- Closes a window in the wall of a demolition crusher's frame, behind which hydraulic valves sit.
- Datum: centre of the window, on the frame's flat outer face.
- Window: about 226 mm wide and 192 mm high.
- Frame: four M16 threads at 144 mm to each side and 96 mm above and below the centre, right through the 20 mm wall.
- Room on the flat face: 200 mm to each side, 135 mm down, 175 mm up.
- Must take knocks from concrete and bars, and come off on site with a spanner.
- Handled by hand; its edges must not cut.
- 300 a year.

A flat plate does this job, since the frame's face is flat and the valves lie behind it. I laser-cut it from 8 mm S355, which is stiff enough to be knocked about and needs no ribs or bends.

At 358 × 258 mm it overlaps the window by 66 mm at the sides and 33 mm above and below. The bolts stand beside the window, in full wall. Each hole's centre is at least 30 mm from the plate's edge.

The holes are 18 mm for M16 bolts, which allows for a cast and drilled frame. M16 × 25 bolts leave 17 mm in the thread. Their hexagon heads stay outside, where a spanner reaches them even when caked with dust.

The corners have a 42 mm radius, so that bars catch less easily. Both outer edges are broken 0.5 mm for the hands, and the plate is painted.

CAD program (FreeCAD, mm):

```python
"""Cover."""

import FreeCAD as App
import Part
from FreeCAD import Vector

EDGE_BREAK = 0.5
COVER_WIDTH = 358
COVER_HEIGHT = 258
COVER_CORNER = 42
COVER_THICK = 8
COVER_HOLE_D = 18
COVER_BOLTS = [(x, z) for x in (-144, 144) for z in (-96, 96)]

cover = Part.makeBox(COVER_WIDTH, COVER_HEIGHT, COVER_THICK, Vector(-COVER_WIDTH / 2, -COVER_HEIGHT / 2, 0))
corners = [e for e in cover.Edges if abs(e.CenterOfMass.z - COVER_THICK / 2) < 0.01]
cover = cover.makeFillet(COVER_CORNER, corners)

# top and bottom outlines
rims = [e for e in cover.Edges if abs(e.CenterOfMass.z - COVER_THICK / 2) > 1]
cover = cover.makeChamfer(EDGE_BREAK, rims)

holes = [Part.makeCylinder(COVER_HOLE_D / 2, COVER_THICK + 2, Vector(x, z, -1)) for x, z in COVER_BOLTS]
cover = cover.cut(holes)

result = cover
Part.show(result)
```
